Front half of a robot's helmet, 50 a year, for indoor shows and the odd knock. It covers the camera and frames a visor.

Datum: z from the nod axis, y from the turning axis (rear positive), x from the middle.

- **Inner frame:** its front face is at y -48, with M2.5 threads at x ±22, z 162.
- **Rear helmet half:** meets yours at the plane y 8.
- **Visor with lit border:** fills an opening whose half outline (x, z) runs (21, -24), (48, 5), (60, 36), (71, 82), (65, 109), (30, 118), (0, 121).
- **Camera:** 90 mm wide, 25 high, centred at z 68, its front at y -73.
- **Neck sleeve:** soft, 84 mm in diameter at its upper end, z 5, and 90 mm at z -35. The head turns 70° each way on it and nods 30°.
- **Crown:** at z 200, set by the robot's height.

The load is its own weight and handling.

This is a closed, curved skin with a large opening. At 50 a year, and with a face that may be restyled, it is printed in tough resin and painted.

The wall is 2.4 mm. The helmet is 166 mm wide, which leaves room for the 90 mm camera, and the face reaches y -107, 34 mm ahead of the camera's front. The crown closes as a dome.

The frame is well behind the skin, so two bosses reach back to it from the forehead. The screw heads seat 21.5 mm ahead of the frame. An M2.5 x 25 screw then has 3.5 mm of thread, and its head is out of sight deep in the boss.

A 92 mm hole at the bottom leaves 4 mm round the sleeve's upper end and about 1 mm at the chin. A nod presses the soft sleeve in. The rear edge stops 0.15 mm short of the joint plane. Engraved panel lines are 0.8 mm deep, which leaves 1.6 mm of wall.

The part in CadQuery (millimetres):

```python
"""Face shell."""

import math
import cadquery as cq

WALL, SEAM_WIDTH, SEAM_DEPTH, GAP = 2.4, 1.4, 0.8, 0.3  # shells: wall, engraved seams, joint between two shells
CLEAR, HEAD_ROOM = 2.9, 5.2  # holes for an M2.5 screw and its head

HEAD_WALL_Y = -48
HEAD = [(-32, -23, 23, 46, 84, 2.4), (-16, -38, 38, -6, 92, 2.4), (8, -55, 55, -50, 99, 2.4), (36, -65, 65, -68, 103, 2.4), (80, -75, 75, -84, 107, 2.4), (120, -83, 83, -92, 107, 2.4), (200, -83, 83, -92, 107, 2.4)]
HEAD_DOME, HEAD_SPLIT = 78, 8
LIGHT = [(21, -24), (48, 5), (60, 36), (71, 82), (65, 109), (30, 118), (0, 121)]
FACE_FIX, FACE_GRIP = [(-22, 162), (22, 162)], 21.5


def sin(degrees):
    return math.sin(math.radians(degrees))


def cos(degrees):
    return math.cos(math.radians(degrees))


def pairwise(items):
    return zip(items, items[1:])


def xz(y):
    """Extrudes toward the front."""
    return cq.Workplane("XZ", origin=(0, y, 0))


def both(half):
    """Points for one half of an outline, with their mirror images."""
    return half + [(-u, v) for u, v in half[::-1] if u]


def stroke(points, width=SEAM_WIDTH):
    """The outline of a strip along a line of points."""
    points = [cq.Vector(*p) for p in points]
    normals = [cq.Vector(0, 0, 1).cross(b - a).normalized() for a, b in pairwise(points)]
    mitres = [(a + b) * (width / 2 / (1 + a.dot(b))) for a, b in zip(normals[:1] + normals, normals + normals[-1:])]
    return [p + m for p, m in zip(points, mitres)] + [p - m for p, m in zip(points, mitres)][::-1]


def section(x, y0, y1, z0, z1, n, mid):
    """The level outline at height x: y0 to y1 wide, z0 to z1 toward the front, widest at mid. n: 2 an ellipse, 3 full, 6 nearly square."""
    y, half, edges = (y0 + y1) / 2, (y1 - y0) / 2, []
    for high in (z1 - mid, z0 - mid):
        fine = [(y + half * math.copysign(abs(cos(t)) ** (2 / n), cos(t)), mid + high * (sin(t) ** (2 / n) if 0 < t < 180 else 0)) for t in range(181)]
        run = [0]
        for a, b in pairwise(fine):
            run.append(run[-1] + math.dist(a, b))
        inner = []
        for k in range(1, 12):
            s = run[-1] * k / 12
            i = sum(r <= s for r in run) - 1
            inner.append([a + (b - a) * (s - run[i]) / (run[i + 1] - run[i]) for a, b in zip(fine[i], fine[i + 1])])
        ways = [cq.Vector(0, -math.copysign(run[-1] / 12, way * high), 0) for way in (1, -1)]
        points = [cq.Vector(-u, -v, x) for u, v in (fine[0], *inner, fine[-1])]
        edges.append(cq.Edge.makeSpline(points, tangents=ways, parameters=list(range(13)), scale=False))
    return cq.Wire.assembleEdges(edges)


def rounded(row, depth):
    """Rows that close an end over depth as a dome."""
    x, y0, y1, z0, z1, n, mid = row
    y, rows = (y0 + y1) / 2, []
    for f in (0.12, 0.2, 0.3, 0.4, 0.5, 0.6, 0.7, 0.8, 0.87, 0.93, 0.97, 0.99, 1):
        rows.append((x + depth * (1 - math.sqrt(1 - f * f)), y + (y0 - y) * f, y + (y1 - y) * f, mid + (z0 - mid) * f, mid + (z1 - mid) * f, n, mid))
    return rows


def even(rows):
    """Rows at even steps, on curves that pass through the given ones and never overshoot them."""
    steps = [math.hypot(b[0] - a[0], max(abs(v - u) for u, v in zip(a[1:5], b[1:5]))) for a, b in pairwise(rows)]
    rates = [[(v - u) / h for u, v in zip(a, b)] for (a, b), h in zip(pairwise(rows), steps)]
    slopes = [rates[0], *([2 * p * q / (p + q) if p * q > 0 else 0 for p, q in zip(a, b)] for a, b in pairwise(rates)), rates[-1]]
    out, count = [], max(round(sum(steps) / 14), 2 * len(rows) if len(rows) < 10 else 16)
    for i in range(count):
        s, k = i * sum(steps) / (count - 1), 0
        while k < len(steps) - 1 and s > steps[k]:
            s, k = s - steps[k], k + 1
        t, h = s / steps[k], steps[k]
        out.append([(1 + 2 * t) * (1 - t) ** 2 * a + t * (1 - t) ** 2 * h * p + t * t * (3 - 2 * t) * b + t * t * (t - 1) * h * q
                    for a, b, p, q in zip(rows[k], rows[k + 1], slopes[k], slopes[k + 1])])
    return out


def across(rows, k, i):
    """How much wider than a wall its cut is, where column i of the rows slopes at row k."""
    a, b = rows[max(k - 1, 0)], rows[min(k + 1, len(rows) - 1)]
    return math.hypot(1, (b[i] - a[i]) / (b[0] - a[0]))


def head_body(wall=0):
    """The smooth solid of the head. With wall: the room inside."""
    rows = [(HEAD[0][0] + wall * 1.3, *HEAD[0][1:]), *HEAD[1:]]
    rows = [(r[0], *(r[i] + wall * across(rows, k, i) * (1 if i % 2 else -1) for i in range(1, 5)), r[5], (r[3] + r[4]) / 2) for k, r in enumerate(rows)]
    first, *middle, last = rows
    first = (first[0] - 0.3 * wall, *first[1:])
    last = (last[0] - wall, *last[1:])
    rows = [first, *middle, *rounded(last, wall - HEAD_DOME)[::-1]]
    return cq.Workplane(obj=cq.Solid.makeLoft([section(*r) for r in even(rows)]))


def helmet():
    """The helmet, with the crown panel's and temples' seams and the opening for the neck."""
    crown = both([(37, 205), (28, 160), (22, 155)])
    temples = [(-60, 112), (-38, 152), (8, 168)], [(-40, 112), (-18, 136), (8, 142)]
    floor = head_body(SEAM_DEPTH)

    panel = xz(HEAD_SPLIT).polyline(stroke(crown)).close().moveTo(0, 162).circle(1.5).extrude(130)
    shell = head_body().cut(panel.cut(floor))
    for x in (-100, 45):
        for line in temples:
            groove = cq.Workplane("YZ", origin=(x, 0, 0)).polyline(stroke(line)).close().extrude(55)
            shell = shell.cut(groove.cut(floor))

    # a boss with a counterbored hole for each screw
    bosses = xz(HEAD_WALL_Y).pushPoints(FACE_FIX).circle(HEAD_ROOM / 2 + 2).extrude(70)
    holes = xz(HEAD_WALL_Y).pushPoints(FACE_FIX).circle(CLEAR / 2).extrude(FACE_GRIP + 70)
    heads = xz(HEAD_WALL_Y - FACE_GRIP).pushPoints(FACE_FIX).circle(HEAD_ROOM / 2).extrude(70)
    shell = shell.cut(head_body(WALL).cut(bosses)).cut(holes).cut(heads)

    neck = cq.Workplane("XY", origin=(0, 0, -40)).circle(92 / 2).extrude(74)
    return shell.cut(neck)


front = xz(HEAD_SPLIT - GAP / 2).center(0, 85).rect(200, 270).extrude(130)
face_window = xz(-22).polyline(both(LIGHT)).close().extrude(100)

result = helmet().intersect(front).cut(face_window)
```
